In a robot's wrist, a bevel pinion runs in two ball bearings packed with grease. Behind them its drive shaft passes into a dry space. One part has to hold the bearings in and carry the shaft's seal.

Taking the rear bearing's outer face as zero and measuring rearward:
- bearing 50 × 80 × 16; its Ø80 bore opens at zero into one of Ø114 that is 91 mm long;
- a retaining ring Ø58 × 2 and the pinion's Ø50 end, reaching to 8, turn with the shaft;
- beyond them the shaft is Ø34, at up to 2,300 rpm; seal 34 × 45 × 7.

Gear thrust pushes the bearings rearward with about 275 N at peak. The seal needs centring on the shaft. 300 pieces a year.

Everything here is round and concentric, so I turn it from C45 bar in one piece and black it.

- A flange of Ø113.92 × 6 mm fits the Ø114 bore and centres the seal within 0.04 mm.
- Its front face bears on the bearing's outer ring between Ø72 and Ø80. The Ø72 bore clears the turning retaining ring by 7 mm all round.
- That bore is 10 mm deep, so the seal begins 2 mm behind the pinion's end.
- The seal sits in a Ø45 seat, 7 mm deep, against a 2 mm lip with a Ø38 hole for the shaft.
- Behind the flange the body narrows to Ø80, which leaves room for screw heads.

Four M5 screws on Ø96 fit between the bearing bore and the flange's edge. At 275 N they carry about 70 N each. Flange sealant under the face keeps the grease in.

The model, in CadQuery:

```python
"""Neck retainer. The bearing's outer face, the brief's zero, lies at z = -135; rearward is -z."""

import cadquery as cq

PLAY = 0.04
EDGE = 0.5
CLEARANCE = 5.5  # M5
J5_SEAL = (34, 45, 7)
NECK_BEARINGS = (-56, -135)

NECK_SEAL = NECK_BEARINGS[1] - 17

start, head, top = NECK_SEAL - 2, NECK_BEARINGS[1] - 6, NECK_BEARINGS[1]
seat = NECK_SEAL + J5_SEAL[2]
body_r, flange_r = 80 / 2, 114 / 2 - PLAY
lip_r, seal_r, bore_r = 38 / 2, J5_SEAL[1] / 2, 72 / 2

# A (radius, z) profile, run anticlockwise, with its square outside corners chamfered.
profile = [
    (lip_r, start + EDGE),
    (lip_r + EDGE, start),
    (body_r - EDGE, start),
    (body_r, start + EDGE),
    (body_r, head),
    (flange_r - EDGE, head),
    (flange_r, head + EDGE),
    (flange_r, top - EDGE),
    (flange_r - EDGE, top),
    (bore_r + EDGE, top),
    (bore_r, top - EDGE),
    (bore_r, seat),
    (seal_r + EDGE, seat),
    (seal_r, seat - EDGE),
    (seal_r, NECK_SEAL),
    (lip_r + EDGE, NECK_SEAL),
    (lip_r, NECK_SEAL - EDGE),
]

retainer = cq.Workplane("XZ").polyline(profile).close().revolve(360, (0, 0), (0, 1))

bolt_holes = (
    cq.Workplane("XY", origin=(0, 0, head - 1))
    .polarArray(96 / 2, 45, 360, 4)
    .circle(CLEARANCE / 2)
    .extrude(top - head + 2)
)

result = retainer.cut(bolt_holes)
```
